- Fills a window in a robot's torso and holds its camera and microphone.
- Datum: the lens axis at the camera board's front face; forward is toward the person.
- Window: 74 mm wide at 15 mm below the axis, 92 mm wide at 19 mm above, corners of 5 and 8 mm. The curved torso skin is about 23 mm forward, the flat back of the window's frame 8 mm.
- Camera: 38 x 38 mm board, 2.4 mm holes on a 28 mm square, a 16 x 16 x 9 mm lens foot and a 16.6 mm lens ring that ends 23 mm forward.
- Microphone capsule: 6 mm across, 2.7 mm long.
- Torso shelves: 9 mm below the axis, each with a 2.3 mm pilot hole for a 2.9 mm tapping screw, at 48.5 mm to each side and 2 mm forward.
- It goes in from inside; tools reach it only from above.
- 25 a year.

Everything here hangs on one small block with a curved front, so I print it in PA12 and paint it light grey.

The front follows the torso's curve, set back 1.2 mm, with a 0.3 mm gap round the window. Behind the window a flange 2 mm thick reaches 3.5 mm further out and hides the gap.

Since only the top is open to a tool, an ear on each side lies on its shelf and takes a screw from above. No screw shows in front.

The camera board screws from behind onto four 5.5 mm posts, with 1.7 mm pilot holes for 2.2 mm tapping screws. The lens passes a 17 mm bore with a square foot of the same width for its holder, so the ring comes out about level with the face.

The microphone is bonded in a 6.1 mm pocket beside the lens and hears through a 3.5 mm hole.

The part in CadQuery (millimetres):

```python
"""Camera bezel, drawn where it sits in the robot: forward is -y, up is z, and the brief's datum lies at (0, -38, 673)."""

import math
import cadquery as cq

WAIST = [(541, 74, 54, 54, 2.4), (556, 75, 54, 54, 2.4), (579, 78, 54, 54, 2.4), (604, 81, 54, 55, 2.5), (628, 86, 55, 56, 2.6),
         (640, 89, 56, 57, 2.6), (653, 93, 59, 58, 2.7), (677, 99, 62, 60, 2.8), (696, 104, 63, 61, 2.9)]
WINDOW = [(-37, 658, 5), (37, 658, 5), (46, 692, 8), (-46, 692, 8)]
CAMERA_Z, BEZEL_Y, CAMERA_Y, CAMERA_PITCH, MIC_X, MIC_Y, MIC_Z = 673, -46, -38, 28, -28, -56.5, 670
BEZEL_SCREWS, BEZEL_EAR_Z, BEZEL_EAR = [(-48.5, -40), (48.5, -40)], 664, 10


def front(y, x=0, z=0):
    """The sketch plane across the robot at y: x to the right, z up, its normal forward."""
    return cq.Workplane("XZ", origin=(x, y, z))


def window(grow, depth):
    """The window's outline, grown all round and extruded forward from the bezel's plane."""
    return (
        front(BEZEL_Y)
        .polyline([p[:2] for p in WINDOW]).close()
        .offset2D(grow, "intersection")
        .extrude(depth)
        .edges("|Y").edges("<Z").fillet(WINDOW[0][2] + grow)
        .edges("|Y").edges(">Z").fillet(WINDOW[2][2] + grow)
    )


def row_at(rows, z):
    """The row at height z, on curves that pass through the given rows and never overshoot them."""
    rates = [[(v - u) / (b[0] - a[0]) for u, v in zip(a, b)] for a, b in zip(rows, rows[1:])]
    slopes = [rates[0], *([2 * p * q / (p + q) if p * q > 0 else 0 for p, q in zip(a, b)] for a, b in zip(rates, rates[1:])), rates[-1]]
    k = max(sum(row[0] <= z for row in rows[:-1]) - 1, 0)
    h = rows[k + 1][0] - rows[k][0]
    t = (z - rows[k][0]) / h
    return [(1 + 2 * t) * (1 - t) ** 2 * a + t * (1 - t) ** 2 * h * p + t * t * (3 - 2 * t) * b + t * t * (t - 1) * h * q
            for a, b, p, q in zip(rows[k], rows[k + 1], slopes[k], slopes[k + 1])]


def oval(z, half, fore, rear, n, count=28):
    """The points of one row, from the middle of the back round."""
    ways = [(-math.sin(2 * math.pi * k / count), math.cos(2 * math.pi * k / count)) for k in range(count)]
    ways = [(u, v, (abs(u) ** n + abs(v) ** n) ** (1 / n)) for u, v in ways]
    return [cq.Vector(half * u / full, (rear - fore) / 2 + (rear + fore) / 2 * v / full, z) for u, v, full in ways]


def closed(points):
    edge = cq.Edge.makeSpline(points, periodic=True, parameters=list(range(len(points) + 1)))
    return cq.Wire.assembleEdges([edge])


def evenly(points, count):
    """Points at even steps along a fine line: a loft through uneven sections bulges."""
    run = [0]
    for a, b in zip(points, points[1:]):
        run.append(run[-1] + (b - a).Length)
    spots = [(max(sum(r <= s for r in run[:-1]) - 1, 0), s) for s in (run[-1] * k / (count - 1) for k in range(count))]
    return [points[i] + (points[i + 1] - points[i]) * ((s - run[i]) / (run[i + 1] - run[i])) for i, s in spots]


def room(rows, count, wall, ends=(-1, 1)):
    """The room inside a smooth skin through the rows, whose ends lie so far above the first and last ring."""
    low, high = rows[0][0], rows[-1][0]
    fine = [oval(*row_at(rows, low + (high - low) * k / 200)) for k in range(201)]
    rings = list(zip(*(evenly(line, count) for line in zip(*fine))))

    def inward(i, k):
        along = rings[min(i + 1, count - 1)][k] - rings[max(i - 1, 0)][k]
        return along.cross(rings[i][(k + 1) % len(rings[i])] - rings[i][k - 1]).normalized()

    inner = [[p + inward(i, k) * wall for k, p in enumerate(ring)] for i, ring in enumerate(rings)]
    for i, past in zip((0, -1), ends):
        inner[i] = [cq.Vector(p.x, p.y, rings[i][0].z + past) for p in inner[i]]
    return cq.Workplane(obj=cq.Solid.makeLoft([closed(ring) for ring in inner]))


bezel = window(-0.3, 25).intersect(room(WAIST, 14, 1.2))
bezel = bezel.union(window(3.5, -2))  # the flange behind the window

for x, y in BEZEL_SCREWS:  # its ears are screwed down from above
    ear = cq.Workplane(origin=(x - math.copysign((BEZEL_EAR / 2 + 2) / 2, x), BEZEL_Y, BEZEL_EAR_Z)).box(
        1.5 * BEZEL_EAR + 2, y + BEZEL_EAR / 2 - BEZEL_Y, 3, centered=(True, False, False)
    )
    screw = cq.Workplane(origin=(x, y, BEZEL_EAR_Z)).circle(3.4 / 2).extrude(3)
    bezel = bezel.union(ear).cut(screw)

camera = front(CAMERA_Y, z=CAMERA_Z)
posts = camera.rarray(CAMERA_PITCH, CAMERA_PITCH, 2, 2).circle(5.5 / 2).extrude(CAMERA_Y - BEZEL_Y - 1)
pilots = front(CAMERA_Y, z=CAMERA_Z).rarray(CAMERA_PITCH, CAMERA_PITCH, 2, 2).circle(1.7 / 2).extrude(7)
bezel = bezel.union(posts).cut(pilots)

bezel = bezel.cut(front(CAMERA_Y, z=CAMERA_Z).rect(17, 17).extrude(CAMERA_Y - BEZEL_Y + 2))

# the lens's bore, with a notch 10 wide along its underside that goes 1 deeper
bezel = bezel.cut(front(CAMERA_Y, z=CAMERA_Z).circle(17 / 2).extrude(30))
bezel = bezel.cut(front(CAMERA_Y, z=CAMERA_Z - 9.5 / 2).rect(10, 9.5).extrude(30))

bezel = bezel.cut(front(MIC_Y, MIC_X, MIC_Z).circle(6.1 / 2).extrude(-20))
bezel = bezel.cut(front(MIC_Y, MIC_X, MIC_Z).circle(3.5 / 2).extrude(10))

result = bezel
```
